A removable gear unit turns the forearm of a press tending arm. This housing holds its pinion shaft and its spur stage.

Datum: the pinion axis at the mounting face; plus is away from the arm.

- Arm: bore 32 mm, 44 mm deep; four M5 on 46 mm; an O-ring groove in its face, 58.7 mm outside.
- Needle bearing 22 × 13 mm from −36 to −23; ball bearing 22 × 6 mm from +6 to +12; between them a loose sleeve, 21.9 mm across and 29 mm long, on which the ball bearing's outer ring stands.
- The 20.4 mm pinion goes in from the plus side and works beyond −38.
- Wheel: 99.2 mm across, from +15 to +23, with holes over the M5 screws. Its 16.8 mm mate lies 56.4 mm aside, 11° anticlockwise from one of the M5 screws as seen from the plus side.
- Motor plate at +24: five M4 screws and two 4 mm pins, 55 mm from the axis; screws at ±56°, ±128° and 180° from the mate's direction, pins at ±90°.
- Peak loads: 3.4 kN on the needles, 1.1 kN on the ball bearing.
- Oil-tight; 1500 a year.

The needles carry 3.4 kN, so they should sit as deep in the arm as they can. I put both bearings in one 22 mm bore that runs down inside a 31.96 mm spigot. The spigot's 5 mm wall is backed by the arm's own bore. A 2 mm lip at its end stops the needle bearing and leaves a 20.64 mm opening, just enough for the pinion to pass.

The gear room is an open pan, 102 mm across with a 22 mm pocket for the small gear. Its floor lies 3 mm below the wheel. Walls of about 9 mm take the M4 threads and the pins. The M5 heads sink below the floor and are reached through the wheel's holes. Two M3 screws with washers hold the ball bearing.

The pan shape draws straight out of a metal mould, which 1500 castings a year justify. A356 is then milled on both sides. The rim stops at +23.2, which leaves 0.8 mm for a squeezed gasket.

CAD program (OpenSCAD, mm):

```openscad
// J4 drive housing. The pinion's axis is z, and +z is away from the arm; the mounting face, the brief's datum, lies at z = 104.

$fn = 96;
FINE = 240;  // for the large radii
eps = 0.01;

PITCH_M3 = 0.5;
PITCH_M4 = 0.7;
CLEARANCE_M5 = 5.5;

LEAD_IN = 0.5;
DRAFT = 1.5;
SLIP = 0.04;
ABOVE = 0.2;
LEAN = tan(DRAFT);
GASKET_GAP = 0.8;
GEAR_MODULE = 0.8;
MOTOR_PINION = 19;  // teeth
J4_WHEEL = 122;
J4_PAD = 104;
J4_SPIGOT_D = 32 - SLIP;
J4_NOSE = 66;
J4_FLOOR = 116;
J4_LID = 128;
J4_BEARINGS = [68, 110];
PINION_WAY = 20.64;
J4_MOTOR_ANGLE = 146;
J4_RIM = J4_LID - GASKET_GAP;

function polar(r, angle) = [r * cos(angle), r * sin(angle)];

J4_MOTOR_AT = polar(GEAR_MODULE * (MOTOR_PINION + J4_WHEEL) / 2, J4_MOTOR_ANGLE);
J4_DRIVE_POINTS = [for (k = [0:3]) polar(46 / 2, 45 + 90 * k)];
J4_LID_POINTS = [for (a = [56, 128, 180, -128, -56]) polar(55, J4_MOTOR_ANGLE + a)];
J4_GEAR_ROOM = [[[0, 0], 102], [J4_MOTOR_AT, 22]];
J4_LID_DOWELS = [for (a = [90, -90]) polar(55, J4_MOTOR_ANGLE + a)];
J4_RETAINER_POINTS = [[14, 0], [-14, 0]];

// A round that narrows by the draft from start down to end, where its edge is rounded; it is cut off at top.
module drafted_round(r, start, end, top, edge) {
    centre = [r - LEAN * (start - end - edge) - edge / cos(DRAFT), end + edge];
    rotate_extrude($fn = FINE)
        polygon(concat(
            [[0, top], [0, end]],
            [for (k = [0:16]) centre + polar(edge, -90 + (90 - DRAFT) * k / 16)],
            [[r - LEAN * (start - top), top]]
        ));
}

module housing_body() {
    hull() {
        drafted_round(60, J4_LID + 2, J4_PAD + 4, J4_RIM, 3);
        translate(J4_MOTOR_AT)
            drafted_round(20, J4_LID + 2, J4_PAD + 4, J4_RIM, 3);
    }

    // mounting pad
    translate([0, 0, J4_PAD])
        cylinder(h = 5, r1 = 62 / 2 + 2 * LEAN * 2, r2 = 62 / 2 + 2 * LEAN * 7, $fn = FINE);

    // spigot
    rotate_extrude($fn = FINE)
        polygon([
            [0, J4_NOSE],
            [J4_SPIGOT_D / 2 - LEAD_IN, J4_NOSE],
            [J4_SPIGOT_D / 2, J4_NOSE + LEAD_IN],
            [J4_SPIGOT_D / 2, J4_PAD + 1],
            [0, J4_PAD + 1]
        ]);
}

// A hole down from z = 0, with its drill point
module drilled(d, depth) {
    rotate_extrude()
        polygon([[0, ABOVE], [0, -depth - 0.3 * d], [d / 2, -depth], [d / 2, ABOVE]]);
}

// Threads stand at the major diameter.
module tapped(m, pitch, length) {
    translate([0, 0, -length])
        cylinder(h = length + ABOVE, d = m);
    drilled(m - pitch, length + 3 * pitch);
}

module gear_room() {
    for (room = J4_GEAR_ROOM)
        translate([room[0].x, room[0].y, J4_FLOOR])
            cylinder(h = J4_RIM - J4_FLOOR + 1, d = room[1], $fn = FINE);
}

// The bearing seat, with a lead-in at the mouth, and the pinion's way out
module bearing_bore() {
    rotate_extrude($fn = FINE)
        polygon([
            [0, J4_NOSE - 1],
            [PINION_WAY / 2, J4_NOSE - 1],
            [PINION_WAY / 2, J4_BEARINGS[0]],
            [22 / 2, J4_BEARINGS[0]],
            [22 / 2, J4_FLOOR - LEAD_IN],
            [22 / 2 + LEAD_IN + eps, J4_FLOOR + eps],
            [0, J4_FLOOR + eps]
        ]);
}

difference() {
    housing_body();

    gear_room();
    bearing_bore();

    // drive screws, counterbored
    for (p = J4_DRIVE_POINTS)
        translate([p.x, p.y, J4_FLOOR]) {
            drilled(CLEARANCE_M5, J4_FLOOR - J4_PAD + 1);
            translate([0, 0, -6])
                cylinder(h = 6 + ABOVE, d = 10);
        }

    // lid screws
    for (p = J4_LID_POINTS)
        translate([p.x, p.y, J4_RIM])
            tapped(4, PITCH_M4, 10);

    // lid dowels
    for (p = J4_LID_DOWELS)
        translate([p.x, p.y, J4_RIM])
            drilled(4, 7);

    // bearing retainer screws
    for (p = J4_RETAINER_POINTS)
        translate([p.x, p.y, J4_FLOOR])
            tapped(3, PITCH_M3, 7);
}
```
